At its dock, a delivery robot takes 8 A at up to 29.2 V through two contacts on the back of its round base; this is one of them, and 1,200 are needed a year. Sprung dock contacts press and wipe on it at every docking. It sits in a level slot with round ends, in a plastic wall of 250 mm outside radius and 3 mm thickness. Straight across the wall's outside the slot measures 98.8 × 10.8 mm, and its ends run inward along radii. Behind the wall, at radius 247, lies a 4 mm insulator. Two M3 × 8 screws come through this from inside, pointing outward along radii 8 degrees either side of the slot's middle; one also holds a 0.8 mm ring terminal. Lower down, a bumper reaches radius 259, and the contact must stay inside that. Indoor air, with kitchen grease and cleaning agents.

The dock has to touch metal before it touches the wall, so the strip stands proud. It is 8 mm thick: 3 mm fill the wall and 5 mm stand out, to radius 255, still 4 mm inside the bumper.

A flat bar 100 mm long would miss the insulator's curve by 100² / (8 × 247) = 5 mm. So the strip is laser cut from brass with round ends and pressed to the curve in a die; rolls would leave the ends of so short a bar flat. Its finished contact face is 100 × 10 mm, measured straight across. That spans 2 × asin(50 / 255) = 22.6 degrees, which at the middle of the thickness, radius 251, makes a flat blank 99.1 mm long. At the wall's outside the strip is 100 × 250 / 255 = 98.0 mm across, which leaves 0.4 mm all round in the slot.

Current does not set the section: 8 A through 80 mm² is 0.1 A/mm². The thickness serves the threads. The screws reach 3.2 mm into the strip under the terminal and 4 mm at the other end. The holes are tapped 5 mm deep and drilled 6. They are drawn with flat ends, but the drill's point goes 0.75 mm deeper, which leaves 1.25 mm of metal behind an unbroken contact face. Gold over nickel keeps that face from tarnishing.

The part in FreeCAD (millimetres):

```python
"""Charging strip. The origin lies on the axis of the robot's base, level with the strip's middle.
It is drawn at the front, facing -y; on the robot it is turned half round to the back."""

import math

import FreeCAD as App
import Part
from FreeCAD import Vector

WALL = 3  # thickness of the base's plastic wall
PITCH = {3: 0.5, 4: 0.7, 5: 0.8, 6: 1, 8: 1.25, 10: 1.5}
DRUM_R = 250
CONTACT_L = 100
CONTACT_W = 10
CONTACT_T = 8
CONTACT_SCREW_AT, CONTACT_TAP = 8, 5  # degrees off the middle; depth of the M3 threads


def radial(bearing, r, z):
    """A place on an upright cylinder: z points out of it and y up."""
    turn = App.Placement(Vector(0, 0, 0), App.Rotation(Vector(0, 0, 1), bearing))
    return turn * App.Placement(Vector(0, -r, z), App.Rotation(Vector(1, 0, 0), 90))


def stadium(length, width, r, depth):
    """The outline of a slot on a cylinder of radius r, cast from its axis onto the plane y = -depth."""
    ends = []
    for side, start in ((1, -90), (-1, 90)):
        angles = [math.radians(start + 5 * i) for i in range(37)]
        points = []
        for a in angles:
            x = side * (length - width) / 2 + width / 2 * math.cos(a)
            points.append(Vector(depth * x / math.sqrt(r**2 - x**2), -depth, width / 2 * math.sin(a)))
        curve = Part.BSplineCurve()
        curve.interpolate(Points=points, Parameters=angles)
        ends.append((curve.toShape(), points[0], points[-1]))
    (right, right_low, right_high), (left, left_high, left_low) = ends
    return Part.Wire([
        right,
        Part.LineSegment(right_high, left_high).toShape(),
        left,
        Part.LineSegment(left_low, right_low).toShape(),
    ])


def curved(length, width, r, t):
    """A slot-shaped sheet t thick, bent so that its outside has the radius r; it faces -y.
    Its edges run square to the sheet, towards the axis."""
    ring = Part.makeCylinder(r, 2 * width, Vector(0, 0, -width))
    ring = ring.cut(Part.makeCylinder(r - t, 2 * width + 2, Vector(0, 0, -width - 1)))
    wedge = Part.makeLoft([stadium(length, width, r, depth) for depth in (r - t - 7, r + 5)], True, True)
    return ring.common(wedge)


strip = curved(CONTACT_L, CONTACT_W, DRUM_R - WALL + CONTACT_T, CONTACT_T)
for side in (1, -1):
    place = radial(side * CONTACT_SCREW_AT, DRUM_R - WALL, 0).toMatrix()
    for radius, depth in ((3 / 2, CONTACT_TAP), ((3 - PITCH[3]) / 2, CONTACT_TAP + 1)):
        hole = Part.makeCylinder(radius, 2 * depth, Vector(0, 0, -depth))
        strip = strip.cut(hole.transformed(place))

result = strip
Part.show(result)
```
